The right hand of a toy robot glows from a lamp in its wrist. It is made as two halves that meet on a vertical plane; this is the rear half. The front half exists.

From the wrist's centre at the end of the sleeve, in mm, x toward the robot's body:
- The sleeve's end wall is 1.7 thick, with an oval hole of half axes 6.3 (x) and 5.4. The hand hangs in it and must neither turn nor pull out. The sleeve is two halves as well, which meet on the same plane and close round the glued hand. Inside there is room for half axes of 7.7 and 7.5.
- A 5 mm LED points down. Its flange, 5.8 across and 1 thick, has its top 1.8 above the datum.
- The front half has holes of 1.4 across, 1.7 deep, at x 9.8, 12 down, and x −4.6, 0.1 down.
- Its outline has a palm 20.4 wide, a thumb on the body side ending 18 down, and fingertips at x 3.9, −1.5 and −6.6, which end 22.6, 24.2 and 21.6 down.
- It carries nothing. 100,000 a year.

The hand is a lampshade first, so it is injection moulded in amber ABS of the transparent grade, and the palm is hollow with a 1.5 mm wall. Fingers and thumb are rounded forms on the outside of that wall. Solid, the thumb would be nearly 4 mm thick and the fingertips over 3, so they would sink or hold voids, which show in a clear plastic. So they are hollowed from the glued face to a wall of about 1.5 mm, open to the palm. The thumb's pin runs down to that wall at its own width of 1.3 mm, as a thicker post would sink too. A rib 1 mm thick ties it to the thumb's outer side, where the mould's steel would otherwise taper to nothing between the two. The front half is as thick there, so its designer is asked for the same 1.5 mm wall, with the hole for the thumb's pin kept in a boss.

An oval neck, 6.2 by 5.3 mm in half axes, passes the sleeve's hole with 0.1 mm of play a side. It can rock about 6° either way (0.1 / (6.2 - 5.3) = 0.11 rad) before the ovals bind, and turns no further. That still misses the need, as the hand must not turn: when the sleeve is closed, a drop of glue must fix the neck in one half of the hole. Above the end wall a flange stands out 1.1 mm all round and keeps the hand from being pulled out. Both are half here and half on the other piece, and the sleeve's own two halves close round them.

The neck also holds the LED: a groove takes half of its flange, so the lamp needs no glue or clip. Two pins, 1.3 mm across, stand 1.4 mm out of the glued face and line the halves up while they are glued. Screws would throw shadows in a lit hand.

The model, in build123d:

```python
"""Hand palm right. The wrist's centre lies at x -55.4, y 0, z -52; +X points toward the robot's body, +Y to its rear, and +Z up.
The numbers below are the left hand's, which is mirrored at the end."""

import math
from bisect import bisect
from functools import cache
from build123d import *

DRAFT = 0.75  # degrees, on the pins and the rib
SKIN_DRAFT = 2.0  # degrees, where a glossy shell meets its parting
CLEFT_WIDTH = 24
WRIST_X, WRIST_Z = 55.4, -52
ARM_WALL = 1.7
HAND_WALL = 1.5
PALM = (((-74.6, 56.4, 4.8, 1.8, 2.3, -0.1), (-72.5, 56.4, 7.9, 4.2, 2.5), (-67.5, 56.7, 10.1, (6.5, 5.8), 2.5), (-61, 56.6, 10.2, (7.8, 6.8), 2.4),
         (-56, 56, 9.3, (7.8, 7.3), 2.3), (WRIST_Z - 0.1, WRIST_X, 7.9, 7.2, 2.2, 0.2)),)
FINGER = (((-14, 0, 1.2, 1.2, 2, -0.1), (-13, 0, 2.7, 3.2, 2.1), (-10.5, 0, 3.4, (5.7, 5.6), 2.2), (-5, 0, 3.4, (7.9, 6.9), 2.3), (-1, 0, 3.1, (8.2, 5.5), 2.3), (2.5, 0, 2, (6, 3), 2.2)),)
FINGERS = ((51.5, -60.6, 0.92), (56.9, -62.2, 1), (62, -59.6, 0.92))  # knuckle x and z, and share of the middle finger's depth
THUMB = (((-70, 44.8, 0.9, 0.9, 2, -0.1), (-69, 44.8, 2.2, 2.5, 2), (-66.5, 45.2, 2.9, 3.6, 2.1), (-61, 47, 3.3, 4.2, 2.1), (-56, 49.6, 3.3, 4.2, 2.1), (-53.3, 52, 2.4, 3, 2)),)
# The thumb's hollow leaves a wall of about HAND_WALL, and ends inside the palm's room
THUMB_ROOM = (((-68.5, 45, 0.6, 0.6, 2, -0.1), (-67.6, 45.1, 1.3, 1.6, 2), (-66, 45.6, 1.75, 2.1, 2), (-63.7, 46.6, 2.2, 2.4, 2),
               (-61, 47.6, 2.3, 2.6, 2), (-57, 49.6, 2.1, 2.6, 2), (-55, 51, 1.6, 2.2, 2)),)
WRIST_NECK, WRIST_FLANGE = (6.2, 5.3), 1.1  # half axes of the hand's oval neck, and how far its flange stands out
HAND_LED_Z = -50.2
HAND_PINS, HAND_PIN_R, HAND_PIN_LENGTH = ((45.6, -64), (WRIST_X + 4.6, -52.1)), 0.65, 1.4  # they line up the halves
PIN_RIB = 1.0  # the rib that ties the thumb's pin to the thumb's outer side
TAN_DRAFT = math.tan(math.radians(DRAFT))
FRONT, REAR = -1, 1


@cache
def half(runs, side):
    """The rows of one side of a skin."""
    return tuple(tuple(tuple(v[side == REAR] if isinstance(v, tuple) else v for v in (*row, 0, 0, 0)[:8]) for row in run) for run in runs)


@cache
def grown(runs, by):
    """A skin that is larger all round, or smaller."""
    rows = [row for run in runs for row in run]
    low, high, wide, deep = rows[0][0], rows[-1][0], max(r[2] for r in rows), max(r[3] for r in rows)
    return tuple(tuple((r[0] + by * (2 * r[0] - low - high) / (high - low), r[1], r[2] * (1 + by / wide), r[3] * (1 + by / deep), *r[4:]) for r in run) for run in runs)


@cache
def eased(rows, pitch=2.5):
    """Rows at even steps, on curves that pass through the given ones and never overshoot them."""
    steps = [math.hypot(b[0] - a[0], max(abs(b[1] - a[1]) + abs(b[2] - a[2]), abs(b[3] - a[3]))) for a, b in zip(rows, rows[1:])]
    rates = [[(v - u) / h for u, v in zip(a, b)] for a, b, h in zip(rows, rows[1:], steps)]
    slopes = [rates[0], *([2 * p * q / (p + q) if p * q > 0 else 0 for p, q in zip(a, b)] for a, b in zip(rates, rates[1:])), rates[-1]]
    out, count = [], max(round(sum(steps) / pitch), 3 * len(steps))
    for i in range(count + 1):
        s, k = i * sum(steps) / count, 0
        while k < len(steps) - 1 and s > steps[k]:
            s, k = s - steps[k], k + 1
        t, h = s / steps[k], steps[k]
        out.append(tuple((1 + 2 * t) * (1 - t) ** 2 * a + t * (1 - t) ** 2 * h * p + t * t * (3 - 2 * t) * b + t * t * (t - 1) * h * q
                         for a, b, p, q in zip(rows[k], rows[k + 1], slopes[k], slopes[k + 1])))
    return out


def lean(row):
    """How much of a row's superellipse lies behind the parting plane, so that its rim has draft."""
    return min((math.tan(math.radians(SKIN_DRAFT)) * row[3] / row[2]) ** (1 / (row[4] - 1)), 0.4)


def spot(row, x):
    """The point of a row at x, in front of the parting plane."""
    z, middle, wide, deep, n, drop, vee, cleft = row
    e, aside = lean(row), math.hypot(x - middle, 1)
    rise = (max(1 - abs((x - middle) / wide) ** n * (1 - e ** n), 0) ** (1 / n) - e) / (1 - e)
    rise -= cleft / deep * max(1 - aside / CLEFT_WIDTH, 0) ** 2
    return x, -deep * rise, z - drop * rise - vee * (1 - aside / math.hypot(wide, 1))


def section(row, cleft):
    """A row as a spline from rim to rim; its points crowd toward a cleft."""
    e, n = lean(row), row[4]
    rim = (1 - e ** n) ** (1 / n)
    shares = [k / 20 * (0.3 + 0.7 * abs(k) / 20) for k in range(-20, 21)] if cleft else [k / 8 for k in range(-8, 9)]
    turns = [s * math.atan2(rim, e) for s in shares]
    xs = [row[1] + row[2] / rim * math.sin(t) / (abs(math.sin(t)) ** n + math.cos(t) ** n) ** (1 / n) for t in turns]
    return Edge.make_spline([spot(row, x) for x in xs], parameters=shares)


@cache
def skin(runs, side=FRONT, by=0):
    """The solid between one side of a skin and the parting plane y = 0."""
    runs = grown(half(runs, side), by)
    sections = [[section(row, runs[0][0][7]) for row in eased(run)] for run in runs]
    faces = [Shell.make_loft([Wire([s]) for s in run]).face() for run in sections]
    ends = [sections[0][0], sections[-1][-1]]
    chords = [Edge.make_line(s @ 0, s @ 1) for s in ends]
    rim = [e for f in faces for e in f.edges() if abs((e @ 0.5).Y) < 1e-3]
    solid = Solid(Shell([*faces, *(Face(Wire([s, c])) for s, c in zip(ends, chords)), Face(Wire.combine(rim + chords, 1e-4)[0])]))
    return solid.mirror(Plane.XZ) if side == REAR else solid


def surface_y(run, x, z):
    """Where the front of a run lies at x and z."""
    rows = eased(half((run,), FRONT)[0], 0.8)
    k = min(max(bisect(rows, z, key=lambda row: spot(row, x)[2]), 1), len(rows) - 1)
    a, b = spot(rows[k - 1], x), spot(rows[k], x)
    return a[1] + (b[1] - a[1]) * (z - a[2]) / (b[2] - a[2])


def lifted(run, x, z, lift):
    """The point at x and z that stands a lift off the front of a run."""
    y = surface_y(run, x, z)
    slope = math.hypot(1, surface_y(run, x + 0.5, z) - surface_y(run, x - 0.5, z), (surface_y(run, x, z + 1) - surface_y(run, x, z - 1)) / 2)
    return Vector(x, y - lift * slope / math.hypot(1, slope / 4), z)


def curve(points):
    """A smooth line through points (x, z) of the parting plane."""
    return Edge.make_spline([(x, 0, z) for x, z in points], parameters=list(range(len(points))))


def pillow(run, first, second, foot, top, edge, capped=True):
    """A relief on the front of a run between two rows of points: foot high at its rim, rounding up to top over edge. It reaches far into the shell."""
    rails = curve(first), curve(second)
    length, count = rails[0].length, min(max(round(rails[0].length), 14), 44)
    round_up = lambda distance: 1 - (1 - min(distance / edge, 1)) ** 2.5
    spread = lambda n: [(k / n + (1 - math.cos(math.pi * k / n)) / 2 * 3) / 4 for k in range(n + 1)]
    grid = []
    for u in spread(count):
        a, b = (rail.position_at(u) for rail in rails)
        along = round_up(min(u, 1 - u) * length) if capped else 1
        grid.append([lifted(run, (p := a + (b - a) * v).X, p.Z, foot + (top - foot) * along * round_up(min(v, 1 - v) * (b - a).length)) for v in spread(12)])
    face = Face.make_surface_from_array_of_points(grid, tol=0.015)
    return Solid.extrude(face, (0, min(face.bounding_box().size.Y + top + 3, -face.bounding_box().max.Y - 0.5), 0))


def pin(x, z, y0, y1, radius, draft=1):
    """A cone that has its radius at y0 and grows toward y1; it shrinks if draft is -1."""
    plane, length = Plane((x, y0, z), x_dir=(1, 0, 0), z_dir=(0, y1 - y0, 0)), abs(y1 - y0)
    return Solid.make_cone(radius, radius + draft * TAN_DRAFT * length, length, plane) if draft else Solid.make_cylinder(radius, length, plane)


def block(xs, zs, y0, y1, draft=1):
    """A box that has its size at y0 and grows toward y1; it shrinks if draft is -1."""
    (x0, x1), (z0, z1), more = sorted(xs), sorted(zs), draft * TAN_DRAFT * abs(y1 - y0)
    if y1 < y0:
        x0, x1, z0, z1, more = x0 - more, x1 + more, z0 - more, z1 + more, -more
    return Pos(x0, min(y0, y1), z0) * Solid.make_wedge(x1 - x0, abs(y1 - y0), z1 - z0, -more, -more, x1 - x0 + more, z1 - z0 + more)


def turned(profile, axis=Axis.Z):
    """A solid of revolution from points (radius, place along the axis)."""
    plane = Plane(axis.position, z_dir=axis.direction)
    return Solid.revolve(Face(Wire.make_polygon([plane.from_local_coords((r, 0, h)) for r, h in profile])), 360, axis)


def own_half(shape, side):
    return shape.split(Plane.XZ, Keep.TOP if side == FRONT else Keep.BOTTOM)


def oval(axes, z0, z1):
    return Solid.extrude(Face(Wire.make_ellipse(*axes, Plane((WRIST_X, 0, z0)))), (0, 0, z1 - z0))


def led_seat():
    """The way through a hand's neck, with the groove for the flange of a 5 mm LED."""
    z = HAND_LED_Z
    return turned([(0, z - 6), (2.6, z - 6), (2.6, z - 1.08), (3, z - 1.05), (3, z + 0.05), (2, z + 0.08), (2, z + 20), (0, z + 20)], Axis((WRIST_X, 0, 0), (0, 0, 1)))


def hand_room(side, more=0):
    return skin(PALM, side, more - HAND_WALL)


def finger(x, z, share, side, by=0):
    """One half of a finger, or its hollow if by is negative."""
    return Pos(x, 0, z) * skin((tuple((*row[:3], row[3] * share, *row[4:]) for row in half(FINGER, side)[0]),), side, by)


def thumb_room():
    """The hollow of the rear half's thumb, round the post and the rib that carry its pin."""
    x, z = HAND_PINS[0]
    return skin(THUMB_ROOM, REAR).cut(pin(x, z, 0, 5, HAND_PIN_R), block((x - 2, x), (z - PIN_RIB / 2, z + PIN_RIB / 2), 0.3, 5))


def hand(side):
    """One half of the left hand: palm, three fingers, thumb, and the flanged neck that the cuff holds."""
    cuff = WRIST_Z + ARM_WALL + 0.2
    with BuildPart() as shell:
        add(skin(PALM, side))
        for x, z, share in FINGERS:
            add(finger(x, z, share, side))
        add(skin(THUMB, side))
        if side == FRONT:
            add(pillow(PALM[0], ((51.6, -53.6), (61, -53.6)), ((51.4, -60), (61.8, -60)), 0.35, 0.8, 1))  # the plate on the back of the hand
        add(own_half(oval(WRIST_NECK, WRIST_Z - 1, cuff + 0.5), side))
        add(own_half(oval([a + WRIST_FLANGE for a in WRIST_NECK], cuff, cuff + 1.3), side))
        add(hand_room(side), mode=Mode.SUBTRACT)
        add(led_seat(), mode=Mode.SUBTRACT)
        if side == FRONT:
            add([pin(x, z, 0, -HAND_PIN_LENGTH - 0.3, HAND_PIN_R + 0.05, 0) for x, z in HAND_PINS], mode=Mode.SUBTRACT)
        else:
            add([finger(x, z, share, side, -HAND_WALL) for x, z, share in FINGERS], mode=Mode.SUBTRACT)
            add(thumb_room(), mode=Mode.SUBTRACT)
            add([pin(x, z, 0, -HAND_PIN_LENGTH, HAND_PIN_R, -1) for x, z in HAND_PINS])
    return shell.part


@cache
def make_hand_palm_left():
    return hand(REAR)


piece = make_hand_palm_left()

with BuildPart() as other:
    mirror(piece, about=Plane.YZ)

result = other.part
```
